A 44 kg robot stands on four levelling feet, and each needs a threaded anchor in the base rail. The rail is 50 mm square steel tube with 1.5 mm walls and 3 mm corner radii. Its underside is our datum, 26 mm above the bench, and its lower wall has a 14.5 mm hole on the centreline.

The bought foot has an M10 stud, 32 mm long, rising from a pad whose top is 13 mm above the bench. A 5 mm lock nut, 16 mm across flats, tightens upward against the anchor. On an uneven bench two feet may carry everything, so allow 220 N each. The frame is welded and then coated. Yearly need: 40.

The rail's 1.5 mm wall would hold a single turn of M10, so the thread gets its own boss, turned from S235 that welds to the rail. A 14 mm spigot enters the hole with 0.5 mm of play and reaches 10 mm above the underside. With the 3 mm rim below, the thread is 13 mm long, more than eight turns.

The 32 mm rim bears against the underside, so the foot's load goes into the rail by contact and the weld only holds the boss in place. It leaves 9 mm to each side of the rail for the weld and gives the lock nut a flat seat.

The stud ends 9 mm above the boss, so the foot can be screwed out that far with the thread still full. The thread is masked when the frame is coated.

The part in build123d (millimetres):

```python
"""Foot boss."""

from build123d import *

LEAD = 0.5  # lead-in chamfer
FOOT_THREAD = 10
BOSS_D = 14
BOSS_L = 10
BOSS_RIM = 32
BOSS_RIM_H = 3


def outline(profile):
    """The (radius, z) points of a closed turned profile; a corner is (diameter, z) or (diameter, z, chamfer)."""
    corners = [Vector(c[0] / 2, c[1]) for c in profile]
    points = []
    for k, corner in enumerate(corners):
        size = profile[k][2] if len(profile[k]) > 2 else 0
        neighbours = (corners[k - 1], corners[(k + 1) % len(corners)])
        points += [corner + (n - corner).normalized() * size for n in neighbours] if size else [corner]
    return [(p.X, p.Y) for p in points]


def turned(profile):
    """The half section of a turned piece, to revolve about Z."""
    with BuildSketch(Plane.XZ) as section:
        with BuildLine():
            Polyline(*outline(profile), close=True)
        make_face()
    return section.sketch


FOOT_BOSS = [(BOSS_RIM, -BOSS_RIM_H, LEAD), (BOSS_RIM, 0), (BOSS_D, 0), (BOSS_D, BOSS_L, LEAD), (FOOT_THREAD, BOSS_L), (FOOT_THREAD, -BOSS_RIM_H)]

with BuildPart() as boss:
    revolve(turned(FOOT_BOSS), Axis.Z)

result = boss.part
```
